Please design the rear wall of a reach stacker's cab. Measure from the cab's middle and from the top of its floor.

The wall lies against the rear faces of two corner posts, each 70 wide, which reach from 630 to 700 either side. The floor plate runs 4 beyond the posts' rear faces, so that the wall can stand on it. The roof plate's underside is at 1,525 and passes over the wall.

The driver looks back through a bought pane, 1,180 wide and 930 high, which is glued on from outside. The pane is centred sideways and its lower edge is at 495. The glue needs a flat land at least 25 wide all round.

Nothing else braces the cab against leaning sideways at this end. The machine works outdoors, and we make 400 a year.

Since nothing else braces this end, the wall has to work as a shear panel and not just keep the rain out. One sheet of S355, 1,400 by 1,525, welded to the posts, the floor and the roof does that. A thickness of 4 just fills the floor's ledge.

The window is 1,120 by 870, from 525 to 1,395 up. It is 30 smaller than the pane on every side, which gives the glue its land. Beside it stay 140 of sheet at each side, half of that backed by a post, with 525 below and 130 above. The window's corners have a radius of 80, because a leaning cab pulls hardest there and a sharp corner would crack first.

The sheet stays flat, without folds or beads, so that the pane lies true. Laser cutting makes the outline and the window in one go, and the wall is painted with the cab.

The part in build123d (millimetres):

```python
"""Cab back. Heights count from the ground; the top of the cab's floor lies at 2035."""

import math
from build123d import *

FRONT = Plane.XZ
CUT = Mode.SUBTRACT


def rect(u0, u1, v0, v1, r=0):
    return [(u0, v0, r), (u1, v0, r), (u1, v1, r), (u0, v1, r)]


def trace(corners):
    """Draws a closed line through corners (u, v) or (u, v, radius)."""
    spots, arcs = [Vector(*c[:2]) for c in corners], []
    for k, (spot, corner) in enumerate(zip(spots, corners)):
        r = corner[2] if len(corner) > 2 else 0
        back, ahead = (spots[k - 1] - spot).normalized(), (spots[(k + 1) % len(spots)] - spot).normalized()
        half = math.acos(max(-1, min(1, back.dot(ahead)))) / 2
        leg = r / math.tan(half) if r else 0
        arcs.append((spot + back * leg, spot + ahead * leg))
        if r:
            ThreePointArc(arcs[-1][0], spot + (back + ahead).normalized() * (r / math.sin(half) - r), arcs[-1][1])
    for (_, a), (b, _) in zip(arcs, arcs[1:] + arcs[:1]):
        if (b - a).length > 1e-6:
            Line(a, b)


def outline(plane, corners, holes=(), windows=()):
    """A sketch: corners, or a diameter, less round holes (u, v, d) and windows."""
    with BuildSketch(plane) as sketch:
        if not isinstance(corners, list):
            Circle(corners / 2)
        for line, mode in [(corners, Mode.ADD)] * isinstance(corners, list) + [(window, CUT) for window in windows]:
            with BuildLine():
                trace(line)
            make_face(mode=mode)
        for u, v, d in holes:
            with Locations((u, v)):
                Circle(d / 2, mode=CUT)
    return sketch.sketch


DECK = 1800
FRAME_T = 20
CAB_LUG_H = 100
CAB_RAM_Z = DECK + FRAME_T + CAB_LUG_H
CAB_UNDER = CAB_RAM_Z + CAB_LUG_H
CAB_FLOOR_T = 15
CAB_HALF = 700
CAB_ROOF = 3560
CAB_SKIN = 4
CAB_FLOOR = CAB_UNDER + CAB_FLOOR_T

with BuildPart() as part:
    extrude(outline(FRONT, rect(-CAB_HALF, CAB_HALF, CAB_FLOOR, CAB_ROOF), windows=[rect(-560, 560, 2560, 3430, 80)]), CAB_SKIN / 2, both=True)

result = part.part
```
